- Joins a drone's folding rear arm to its side beam; 4,000 a year.
- Datum: the beam's outer face, at the middle of its screw holes. x points outward, y toward the frame's middle, z up.
- Beam: 70 mm high, ending at y = -25. M8 holes at y ±16, z ±24; a 10 mm dowel hole at y = -12 and a dowel slot at y = 70.
- Arm: its flat end face is centred at x = 10, y = -88. The arm points 23 degrees from x, toward -y.
- Hinge: upright 12 mm pin in flanged 14 mm bushes, 45 mm from the arm's axis on the +y side. The arm's fork is 36.2 mm high inside.
- Lock: a cam of 9 mm radius on the other side, centred 20 mm behind the face and 42.5 mm off the axis. It pulls toward the arm with about 3 kN.
- A 4 x 27 mm sensor must see the shut handle beside the cam.
- A 20 mm cable bundle passes through the joint.
- Lift: 460 N in hover, 810 N peak, 732 mm beyond the face. Outdoors.

At peak the arm bends the hinge face with 810 N x 0.732 m = 593 N m, and the lock adds its own pull. I forge the corner in 7075-T6 with 3 degrees of draft, and machine only the mating faces, the bores and the cam's seat. As drawn, the pad, tail, hinge block, hinge eye, stub and horn meet in sharp inside corners, where the forging would fold and later crack. Before the die is cut they need fillets of at least 3 mm, machined back where the arm's fork swings.

The pad is 10 mm thick under the M8 heads. A narrow tail runs out to the second dowel, 82 mm from the first. With no help from friction that dowel carries 810 x 362 / 82 = 3.6 kN, about 38 MPa over its 9.5 mm in the tail.

The pad runs straight into the hinge block, and a short round stub, 57 mm outside, stands behind that. A 48 mm bore through both gives the cable bundle room to move as the arm folds. Its two ends are drawn with sharp edges, which would chafe the moving bundle; both must be rounded to 1.5 mm before the part is made. The hinge eye's gusset is also drawn 23 mm past the stub's end, and its last 15 mm stand up to 14 mm into the bundle's way; it must end level with the stub. The hinge eye is 34 mm high, so with two 1 mm bush flanges it fills the fork but for 0.2 mm.

On the other side a horn takes the cam in a hollow of the cam's own 9 mm radius, so the pull is spread and not carried on a line. The sensor is sunk in the horn's end.

The part in build123d (millimetres):

```python
"""Rear corner."""

import math
from functools import cache
from build123d import *

ROTOR_XY = 824  # each rotor shaft from the middle, in x and in y
SWEEP = {"rear": 23, "front": 37}  # the arm's angle from the x axis
ARM_L = {"rear": 732, "front": 700}  # hinge face to rotor shaft
BEAM_OUT = 140
BEAM_H = 70
CROSS_Y = {"rear": -450, "middle": -100, "front": 245}
FRAME_SCREWS = [(y, z) for y in (-16, 16) for z in (-24, 24)]  # M8, into each end of a crossbeam
PAD_T, PAD_END, PAD_SPOT = 10, 28, 16  # the corner's pad: thickness under the screws, reach toward the middle of the frame, spot faces
DOWELS = (-12, 70)
DOWEL_D = 10
DOWEL_IN = 10
PAD_TAIL = (81, 13)
SLEEVE_R = 28.5
STUB_BORE = 48
HEAD_Y, HEAD_Z = 31.5, 29.9  # half sizes of the blocks that meet at the hinge face
PIN_Y = 45
KNUCKLE_R = 14.5
KNUCKLE_Z = 17
BUSH_D = 14
LOCK_Y = -43
CAM_PIVOT = (-23, LOCK_Y)
CAM_R = 9
CAM_THROW = 3
CAM_PAST = 10
SEAT_FLAT = 1.5
SEAT_FLANK = 28
HORN_BACK = -14
HORN_END = -49.6
HORN_Z = 20
SWITCH_X = -5.5
SWITCH_D = 4
SWITCH_L = 27
ANTENNA_X = -110
STUB_L = {"rear": 36, "front": 172}
FORGE_DRAFT, FORGE_STOCK = 3, 3
CUT = Mode.SUBTRACT
ALONG_X = (0, 90, 0)
X, Y, Z = Vector(1, 0, 0), Vector(0, 1, 0), Vector(0, 0, 1)


def sin(a):
    return math.sin(math.radians(a))


def cos(a):
    return math.cos(math.radians(a))


def tan(a):
    return math.tan(math.radians(a))


def outline(points, r=0, inset=0):
    """A closed sketch through points (x, y) or (x, y, corner radius)."""
    if sum(a[0] * b[1] - a[1] * b[0] for a, b in zip(points, [*points[1:], points[0]])) < 0:
        points = points[::-1]
    with BuildSketch() as sketch:
        Polygon(*[p[:2] for p in points], align=None)
        for p in points:
            if radius := (p[2] if len(p) > 2 else r):
                fillet(sketch.vertices().sort_by_distance((p[0], p[1], 0))[0], radius)
        if inset:
            offset(amount=-inset)
    return sketch.sketch


class Turned(BasePartObject):
    """A profile of (radius, z) revolved about z."""

    def __init__(self, profile, rotation=(0, 0, 0), mode=Mode.ADD):
        with BuildPart() as part:
            revolve(Plane.XZ * outline(profile), axis=Axis.Z)
        super().__init__(part.part, rotation=rotation, mode=mode)


class Boss(Turned):
    """A round boss, d across at z0, that narrows toward z1 by its draft."""

    def __init__(self, d, z0, z1, draft=0, rotation=(0, 0, 0), mode=Mode.ADD):
        super().__init__([(0, z0), (d / 2, z0), (d / 2 - abs(z1 - z0) * tan(draft), z1), (0, z1)], rotation, mode)


class Prism(BasePartObject):
    """A sketch extruded from z0 to z1, narrowing by its draft."""

    def __init__(self, sketch, z0, z1, draft=0, rotation=(0, 0, 0), mode=Mode.ADD):
        with BuildPart() as part:
            extrude(sketch, amount=abs(z1 - z0), taper=draft)
            if z1 < z0:
                mirror(about=Plane.XY, mode=Mode.REPLACE)
        super().__init__(Pos(0, 0, z0) * part.part, rotation=rotation, mode=mode)


class Block(Prism):
    """A rectangle with corners of radius r, extruded from z0 to z1."""

    def __init__(self, length, width, z0, z1, r=0, draft=0, rotation=(0, 0, 0), mode=Mode.ADD):
        with BuildSketch() as sketch:
            if not r:
                Rectangle(length, width)
            elif 2 * r < min(length, width):
                RectangleRounded(length, width, r)
            else:
                SlotOverall(max(length, width), 2 * r, rotation=90 * (width > length))
        super().__init__(sketch.sketch, z0, z1, draft, rotation, mode)


CLEAR = {3: 3.4, 4: 4.5, 5: 5.5, 6: 6.6, 8: 9}


def spot(frame, *point):
    return [round(v, 3) for v in (frame * Pos(*point)).position]


def way(frame, direction):
    return [round(v, 6) for v in (frame * Pos(direction)).position - frame.position]


def hole(at, along, d, depth, **more):
    return {"at": list(at), "along": list(along), "d": d, "depth": depth, **more}


def drill(holes):
    """Cuts a table of drilled, reamed, tapped and countersunk holes into the part being built."""
    for h in holes:
        r, depth = h["d"] / 2, h["depth"]
        wide, deep = h.get("tap", h.get("ream", h["d"])) / 2, h.get("tap_depth", depth)
        sunk = h.get("countersink", 2 * wide) / 2
        profile = [(0, -1), (sunk, -1), (sunk, 0), (wide, sunk - wide), (wide, deep), (r, deep), (r, depth), (0, depth + 0.6 * r)]
        with Locations(Plane(h["at"], z_dir=h["along"]).location):
            Turned(list(dict.fromkeys(profile)), mode=CUT)


def knuckle(toward):
    """The plan of a hinge eye, with a gusset that runs from it along +x or -x into the body behind."""
    with BuildSketch() as sketch:
        with BuildLine():
            start, leave = (-toward * KNUCKLE_R * sin(11), PIN_Y - KNUCKLE_R * cos(11)), (toward * KNUCKLE_R * sin(36), PIN_Y + KNUCKLE_R * cos(36))
            foot = (leave[0] + toward * (leave[1] - 20) / tan(36), 20)
            ThreePointArc(start, (-toward * KNUCKLE_R, PIN_Y), leave)
            Polyline(leave, foot, (foot[0], 10), (start[0], 10), start)
        make_face()
    return sketch.sketch


def hinge_on_corner(end):
    """The hinge face as seen from the middle of the pad's screw holes, on the beam's face: x outward, y toward the middle of the frame."""
    a, reach = SWEEP[end], ARM_L[end]
    return Pos(ROTOR_XY - BEAM_OUT - reach * cos(a), abs(CROSS_Y[end]) - ROTOR_XY + reach * sin(a)) * Rot(0, 0, -a)


CAM_SEAT = Pos(CAM_PIVOT[0] + CAM_THROW * cos(CAM_PAST), LOCK_Y + CAM_THROW * sin(CAM_PAST))  # the shut cam's centre
CHEEK_CUT, CHEEK_X = 8, -12


def corner_holes(end):
    h = hinge_on_corner(end)
    holes = [hole(spot(h, 0, PIN_Y, KNUCKLE_Z), -Z, BUSH_D - 0.2, 36, ream=BUSH_D), hole(spot(h, SWITCH_X, HORN_END, 0), way(h, Y), SWITCH_D + 0.1, SWITCH_L + 1)]
    holes += [hole((0, y, 0), X, DOWEL_D - 0.2, DOWEL_IN + {"rear": 5, "front": 1}[end], ream=DOWEL_D) for y in DOWELS]
    return holes + [hole(spot(h, ANTENNA_X, 0, SLEEVE_R), -Z, 12, 9)] * (end == "front")


@cache
def corner_forging(end):
    with BuildPart() as corner:
        with Locations(hinge_on_corner(end)):
            Turned([(0, -STUB_L[end] - 2), (SLEEVE_R, -STUB_L[end], 2), (SLEEVE_R, -2), (0, -2)], rotation=ALONG_X)
            for s in (-1, 1):
                Prism(outline([(FORGE_STOCK, -HEAD_Y), (-28, -HEAD_Y, 5), (-28, HEAD_Y, 5), (FORGE_STOCK, HEAD_Y)]), 0, s * HEAD_Z, FORGE_DRAFT)
                Prism(knuckle(-1), 0, s * (KNUCKLE_Z + 1), FORGE_DRAFT)
                Prism(outline([(2, -25), (HORN_BACK, -25), (HORN_BACK, HORN_END, 3), (2, HORN_END, 3)]), 0, s * HORN_Z, FORGE_DRAFT)  # horn
        for s in (-1, 1):
            Prism(outline([(-FORGE_STOCK, PAD_END), (PAD_T + 3, PAD_END), (PAD_T + 3, -64), (-FORGE_STOCK, -64)], r=4), 0, s * (BEAM_H / 2 - 0.5), FORGE_DRAFT)  # pad
            Prism(outline([(0.5 - FORGE_STOCK, PAD_TAIL[0]), (PAD_T - 0.5, PAD_TAIL[0]), (PAD_T - 0.5, 0), (0.5 - FORGE_STOCK, 0)], r=4), 0, s * PAD_TAIL[1], FORGE_DRAFT)
            if end == "front":
                Prism(outline([(6, PAD_END - 4), (PAD_T + 4, PAD_END - 4, 3), (54, -76), (6, -50)]), 0, s * 6, FORGE_DRAFT)  # web
    return corner.part


def cam_seat():
    """A hollow of the cam's own radius, about the shut cam's centre, whose outer flank runs out straight."""
    flank = Vector(cos(SEAT_FLANK), -sin(SEAT_FLANK)) * CAM_R
    out = flank - Vector(sin(SEAT_FLANK), cos(SEAT_FLANK)) * CAM_R
    with BuildSketch() as seat:
        with BuildLine():
            RadiusArc((0, SEAT_FLAT + CAM_R), (CAM_R, SEAT_FLAT), CAM_R)
            Line((CAM_R, SEAT_FLAT), (CAM_R, 0))
            RadiusArc((CAM_R, 0), flank, CAM_R)
            Polyline(flank, out, (0, out.Y), (0, SEAT_FLAT + CAM_R))
        make_face()
    return seat.sketch


@cache
def frame_corner(end):
    h = hinge_on_corner(end)
    with BuildPart() as corner:
        add(corner_forging(end))
        with Locations(h):
            Boss(STUB_BORE, -STUB_L[end] - 8, 5, rotation=ALONG_X, mode=CUT)
            with Locations((10, HEAD_Y - 50)):
                Box(20, 100, 100, mode=CUT)  # hinge face
            with Locations(*[(0, HEAD_Y + 19.5, s * (KNUCKLE_Z + CHEEK_CUT / 2)) for s in (-1, 1)]):
                Block(CHEEK_CUT, 40, CHEEK_X, 20, r=CHEEK_CUT / 2, rotation=ALONG_X, mode=CUT)  # seats of the bushes' flanges
        with Locations(h * CAM_SEAT):
            Prism(cam_seat(), -HORN_Z - 2, 40, mode=CUT)
        with Locations((-2.5, 60 - PAD_END)):
            Box(5, 120, 100, mode=CUT)  # the face that lies on the beam
        with Locations(*[(0, y, z) for y, z in FRAME_SCREWS]):
            Boss(CLEAR[8], -5, 20, rotation=ALONG_X, mode=CUT)
            Boss(PAD_SPOT, PAD_T, 40, rotation=ALONG_X, mode=CUT)
        drill(corner_holes(end))
    return corner.part


result = frame_corner('rear')
```
